Pairs of these wheels carry a laden tracked robot along the inside of its rubber tracks, with the axle 65 mm above the running face and the next axle 200 mm away. Each wheel turns on two ball bearings of 20 x 47 x 14 mm, rated at 6.55 kN static, with a 10 mm spacer between them that has a 39 mm collar; this stack lies from 28 to 66 mm off the track's middle, the track's guide horns reach out to 25 mm and its edge is at 75 mm. One wheel may take 2,400 N with 1,680 N sideways at its rim, in mud and grit, and 1,920 are needed a year.

At 1,920 a year a pattern soon pays for itself, and grey iron is cheap, stiff and wears well on gritty rubber. The wheel is sand cast, then turned on tread, faces and bearing seats.

It is 130 in diameter and 38 wide, as wide as the bearing stack, which sets the bearings 24 mm apart at their centres. The worse one takes 1,200 + 1,680 x 65 / 24 = 5.75 kN, inside its 6.55.

A 6 mm web joins a 6 mm rim to a 60 mm hub. It sits in the middle plane, where the mould parts, so both halves draw equally with 2° of draft. Fillets of 3 mm ease the corners.

The seats are 46.98 mm for a press fit. Between them a 10 mm lip stops both outer rings, and its 40 mm bore clears the spacer's collar.

The model, in CadQuery:

```python
"""Road wheel. It turns about z; z = 0 is the middle of its width, 47 mm off the track's middle."""

import math
import cadquery as cq

ROAD_D = 130
WHEEL_W = 38
RIM_T, WEB_T, WHEEL_EDGE, CAST_FILLET, CAST_DRAFT = 6, 6, 1.5, 3, 2
HUB_D, HUB_LIP = 60, 40
WHEEL_BEARING = (20, 47, 14)  # 6204-2RS, two in each wheel: bore, outside diameter and width
WHEEL_SEAT_D = 46.98
DISTANCE_L = WHEEL_W - 2 * WHEEL_BEARING[2]  # between a wheel's two bearings


def wheel_seat(way):
    """One of a wheel's two seats, from the hub's face inward: a lead-in, the seat and the shoulder between the bearings."""
    seat, face, shoulder = WHEEL_SEAT_D / 2, WHEEL_W / 2, DISTANCE_L / 2
    return [(seat + 0.5, way * face), (seat, way * (face - 0.5)), (seat, way * shoulder), (HUB_LIP / 2, way * shoulder)]


def wheel_section(diameter, web, rim):
    """Rim, web and hub as (radius, z) corners; web is half the web's thickness."""
    slope, tread, face = math.tan(math.radians(CAST_DRAFT)), diameter / 2, WHEEL_W / 2
    inside, hub = tread - rim, HUB_D / 2
    draft = slope * (face - web)

    def dish(way):
        return [(inside, way * face), (inside - draft, way * web), (hub + draft, way * web), (hub, way * face)]

    edge = [(tread - WHEEL_EDGE, -face), (tread, WHEEL_EDGE - face), (tread, face - WHEEL_EDGE), (tread - WHEEL_EDGE, face)]
    bore = [*wheel_seat(1), *wheel_seat(-1)[::-1]]
    return [*dish(1), *bore, *dish(-1)[::-1], *edge]


wheel = (
    cq.Workplane("XZ")
    .polyline(wheel_section(ROAD_D, WEB_T / 2, RIM_T))
    .close()
    .revolve(360, (0, 0, 0), (0, 1, 0))
)

# where the web meets the rim and the hub, on both sides
wheel = (
    wheel.edges("%CIRCLE")
    .filter(lambda e: abs(abs(e.Center().z) - WEB_T / 2) < 0.001)
    .fillet(CAST_FILLET)
)

result = wheel
```
